Design the housing for the computer, power supply and measuring board inside the column of an arm trainer. Datum: x from the column's middle, y back from its front, z up from the floor, in mm.

- Space: 250 wide between posts; from a cross tube's rear face at y = 220 to a removable door at y = 336.5; under a roof plate at z = 1264.
- Fixing points: M5 threads in the cross tube at x = ±80, z = 850; 5.5 holes in the roof plate at x = ±80, y = 275.
- Computer 118 × 112 × 38, VESA 75; supply 82 × 150 × 34, two M3 threads 120 apart; board 100 × 80, four M3 holes at 90 × 70.
- Mains inlet, snap-in, cut-out 27.5 × 47.5, its cord coming from below.
- Sensor leads arrive from the front; screen leads leave by a hole in the roof plate at x = 0, y = 275.
- All metal earthed. Contents 1.1 kg.
- One per machine, 20 a year.

The rear is open toward the door, so everything can be mounted and wired on a bench before the box goes in. A tray bent from one 1.5 mm sheet of 5052-H32 does that: front wall, two sides, roof and floor. The folds stop 3 mm short of each corner, so they don't collide in the press.

It is 220 mm wide, which leaves 15 mm to each post, and its rim ends 1.5 mm before the door. The 664 mm height lets the devices stand above one another on the front wall, with the supply lowest, near the mains inlet in the floor. Computer and supply are screwed from the front. The board sits on clinched standoffs, clear of the metal.

Two 5.5 mm holes meet the cross tube, and two rivet nuts in the roof take screws from above. A 26 mm hole with a grommet admits the sensor leads. The roof's 36 mm hole clears the roof plate's grommet. Two clinched studs serve the earth leads.

CAD program (build123d, mm):

```python
"""Control box."""

from build123d import *

SHEET = 1.5
BEND_R = 1.5
BACK = 335
ROOF_Z = 1267
TUBE = 40
ROOF_T = 3
POST_TOP = ROOF_Z - ROOF_T
CROSS_Y, CROSS_Z = 200, 850
RIVET_HOLE = {4: 6, 5: 7}
BOX_W, BOX_Z = 220, 600
BOX_Y = CROSS_Y + TUBE / 2
BOX_SCREW_X, BOX_SCREW_Y = 80, 275
GROMMET_D = 26
GROMMET_X, GROMMET_Z = -25, 1110
COMPUTER_Z, COMPUTER_VESA = 980, 75
SUPPLY_X, SUPPLY_Z, SUPPLY_SCREWS = -40, 730, 120
INLET_X, INLET_Y, INLET_W, INLET_L = 55, 280, 27.5, 47.5  # IEC C14 module
EARTH_X, EARTH_Z, EARTH_D = 70, 660, 4  # stud of the supply's earth
BOND_BOX = (-80, 1215)
DAQ_X = 48
DAQ_Z = 1165
DAQ_HOLES = [(x, y) for x in (-45, 45) for y in (-35, 35)]
CLEAR = {3: 3.4, 4: 4.5, 5: 5.5, 6: 6.6, 8: 9, 12: 12.5}
LOW = (Align.CENTER, Align.CENTER, Align.MIN)
REARWARD = (0, 1, 0)
DOWN = (0, 0, -1)
UP = (0, 0, 1)


def aim(point, way):
    """A place whose Z points that way."""
    return Location(Plane(point, z_dir=way))


def rounded(corners):
    """A face from (x, y) or (x, y, radius) corners."""
    face = Face(Wire.make_polygon([c[:2] for c in corners]))
    for x, y, radius in (c for c in corners if len(c) == 3 and c[2]):
        face = face.fillet_2d(radius, [face.vertices().sort_by_distance((x, y, 0))[0]])
    return face if face.normal_at().Z > 0 else -face


def strip(path, thickness):
    """The section of a bent sheet from its middle line: (x, y) ends and (x, y, inside radius) bends."""
    ways = [(Vector(b[:2]) - Vector(a[:2])).normalized() for a, b in zip(path, path[1:])]
    edges = {1: [], -1: []}
    for k, point in enumerate(path):
        before, after = ways[max(k - 1, 0)], ways[min(k, len(ways) - 1)]
        mitre = Vector(-before.Y - after.Y, before.X + after.X) / (1 + before.dot(after))
        for hand, edge in edges.items():
            spot = Vector(point[:2]) + mitre * hand * thickness / 2
            outer = before.cross(after).Z * hand < 0
            edge.append((spot.X, spot.Y, point[2] + thickness * outer if len(point) == 3 else 0))
    return rounded(edges[1] + edges[-1][::-1])


def drills(points, way, diameter, depth):
    """Holes that enter at these points and run that way."""
    return [aim(p, way) * Solid.make_cylinder(diameter / 2, depth) for p in points]


ROOF_BOX_HOLES = [(s * BOX_SCREW_X, BOX_SCREW_Y) for s in (-1, 1)]
HALF = SHEET / 2


def square(centre, pitch):
    return [(centre[0] + a * pitch / 2, centre[1] + b * pitch / 2) for a in (-1, 1) for b in (-1, 1)]


COMPUTER_HOLES = square((0, COMPUTER_Z), COMPUTER_VESA)
SUPPLY_HOLES = [(SUPPLY_X, SUPPLY_Z + s * SUPPLY_SCREWS / 2) for s in (-1, 1)]
STANDOFF_HOLES = [(DAQ_X + x, DAQ_Z + z) for x, z in DAQ_HOLES]
CLINCH_HOLES = (4.2, EARTH_D)  # self-clinching standoffs and earth studs
BOX_FRONT_HOLES = [
    (CLEAR[4], COMPUTER_HOLES),
    (CLEAR[3], SUPPLY_HOLES),
    (CLINCH_HOLES[0], STANDOFF_HOLES),
    (EARTH_D, [(EARTH_X, EARTH_Z), BOND_BOX]),
    (CLEAR[5], [(s * BOX_SCREW_X, CROSS_Z) for s in (-1, 1)]),
    (GROMMET_D, [(GROMMET_X, GROMMET_Z)]),
]
BOX_ROOF_HOLES = [(RIVET_HOLE[5], ROOF_BOX_HOLES), (GROMMET_D + 10, [(0, BOX_SCREW_Y)])]
BOX_FOLD = BEND_R + SHEET
BOX_WALLS = [(HALF - BOX_W / 2, BACK), (HALF - BOX_W / 2, BOX_Y + HALF, BEND_R), (BOX_W / 2 - HALF, BOX_Y + HALF, BEND_R), (BOX_W / 2 - HALF, BACK)]
BOX_ENDS = [(BACK, POST_TOP - HALF), (BOX_Y + HALF, POST_TOP - HALF, BEND_R), (BOX_Y + HALF, BOX_Z + HALF, BEND_R), (BACK, BOX_Z + HALF)]

with BuildPart() as piece:
    extrude(Plane.XY.offset(BOX_Z + BOX_FOLD) * strip(BOX_WALLS, SHEET), POST_TOP - BOX_Z - 2 * BOX_FOLD, dir=UP)
    extrude(Plane.YZ * strip(BOX_ENDS, SHEET), BOX_W / 2 - BOX_FOLD, both=True)
    for diameter, points in BOX_FRONT_HOLES:
        add(drills([(u, BOX_Y, v) for u, v in points], REARWARD, diameter, SHEET), mode=Mode.SUBTRACT)
    for diameter, points in BOX_ROOF_HOLES:
        add(drills([(u, v, POST_TOP) for u, v in points], DOWN, diameter, SHEET), mode=Mode.SUBTRACT)
    with Locations((INLET_X, INLET_Y, BOX_Z)):
        Box(INLET_W, INLET_L, SHEET, align=LOW, mode=Mode.SUBTRACT)

result = piece.part
```
